- Gloss black cover over the outer and rear sides of a robot's left forearm.
- Datum: the elbow axis, arm hanging. x points rearward, y toward the body, z up.
- Fixing: two cross plates with rear edges at x = 38 mm, each with M4 threads at y = ±8; heights z = −132 and −286.
- Screw heads on the outer side reach y = −32.3. A bright guard plate ahead ends at x = −8, outer face y = −28.
- Inside, a moving bar comes to x = 37.5.
- An air fitting stands out behind to x = 45; its lowest point is z = −125.5.
- The hand's back, bent 40° outward, rises to z = −326.
- Handled by visitors, no working load. 5 a year.

Only two sides need hiding, so the cover is an L rather than a tube, and it comes off without touching the arm. I cut it flat from 3 mm black ABS and bend it warm over a form, once, to a 6 mm inside radius. The sheet's gloss survives and there is no mould.

The rear wall lies on the cross plates at x = 38, which leaves 0.5 mm to the moving bar. Four 4.5 mm holes match the M4 threads, and the wall runs on to y = 16 so there is plastic round the inner pair.

The outer wall's inside face is at y = −33, 0.7 mm clear of the screw heads. Its front edge at x = −10 overlaps the guard plate by 2 mm, so no slit shows from the side.

The top is at z = −126, just below the air fitting, which would otherwise need a cut-out. The bottom at −312 covers the lower plate and stays 14 mm above the bent hand.

CAD program (build123d, mm):

```python
"""Left forearm cover."""

import math
from functools import cache
from build123d import *

X = Vector(1, 0, 0)
CUT = Mode.SUBTRACT
CLEAR = {3: 3.4, 4: 4.5, 5: 5.5, 6: 6.6, 8: 9}  # clearance holes for M3 to M8 screws
COVER_T = 3
BULKHEAD_T = 10
BULKHEAD_Z = -137
WRIST_PLATE_Z = -291
FORE_BACK = 38
FORE_COVER_SCREWS = (-8, 8)
FORE_COVER = (-10, -36, 16, -126, -312)  # front edge, outer face, inner edge, top, bottom


def polar(r, angle, about=(0, 0)):
    return (about[0] + r * math.cos(math.radians(angle)), about[1] + r * math.sin(math.radians(angle)))


def bearing_of(a, b):
    return math.degrees(math.atan2(b[1] - a[1], b[0] - a[0]))


def chained(corners):
    """A face from corners, each a point or the three points of an arc, joined by lines."""
    edges = []
    for here, there in zip(corners, corners[1:] + corners[:1]):
        if len(here) == 3:
            edges.append(Edge.make_three_point_arc(*here))
        if math.dist(here[-1], there[0]) > 1e-6:
            edges.append(Edge.make_line(here[-1], there[0]))
    face = Face(Wire(edges))
    return face if face.normal_at().Z > 0 else -face


def outline(points):
    """A polygon; a third number rounds that corner."""
    corners = []
    for k, p in enumerate(points):
        r = p[2] if len(p) > 2 else 0
        if not r:
            corners.append([tuple(p[:2])])
            continue
        a, b = bearing_of(p, points[k - 1]), bearing_of(p, points[(k + 1) % len(points)])
        half = ((b - a + 180) % 360 - 180) / 2
        run, rise = r / math.tan(math.radians(abs(half))), r / math.sin(math.radians(abs(half))) - r
        corners.append([polar(run, a, p), polar(rise, a + half, p), polar(run, b, p)])
    return chained(corners)


def disc(d, at=(0, 0)):
    return Face(Wire.make_circle(d / 2, Plane(origin=(*at, 0))))


def folded(points, t, r):
    """The section of a folded sheet: points follow one face, the metal lies to their left, r is the inner radius."""
    ways = [bearing_of(a, b) for a, b in zip(points, points[1:])]
    near, far = [points[0]], [polar(t, ways[0] + 90, points[0])]
    for p, a, b in zip(points[1:], ways, ways[1:]):
        turn = (b - a + 180) % 360 - 180
        near.append((*p, r + t * (turn > 0)))
        far.append((*polar(t / math.cos(math.radians(turn / 2)), a + turn / 2 + 90, p), r + t * (turn < 0)))
    return outline([*near, points[-1], polar(t, ways[-1] + 90, points[-1]), *far[::-1]])


def pad(face, plane, start, end, mode=Mode.ADD):
    extrude(plane.offset(start) * face, amount=end - start, dir=plane.z_dir, mode=mode)


def rod(d, start, way, length, mode=Mode.ADD):
    pad(disc(d), Plane(origin=start, z_dir=way), 0, length, mode)


@cache
def make_left_forearm_cover():
    front, outer, inner, top, bottom = FORE_COVER
    with BuildPart() as part:
        pad(folded([(front, outer), (FORE_BACK + COVER_T, outer), (FORE_BACK + COVER_T, inner)], COVER_T, 6), Plane.XY, bottom, top)
        for y in FORE_COVER_SCREWS:
            for z in (BULKHEAD_Z, WRIST_PLATE_Z):
                rod(CLEAR[4], (FORE_BACK, y, z + BULKHEAD_T / 2), X, COVER_T, CUT)
    return part.part


result = make_left_forearm_cover()
```
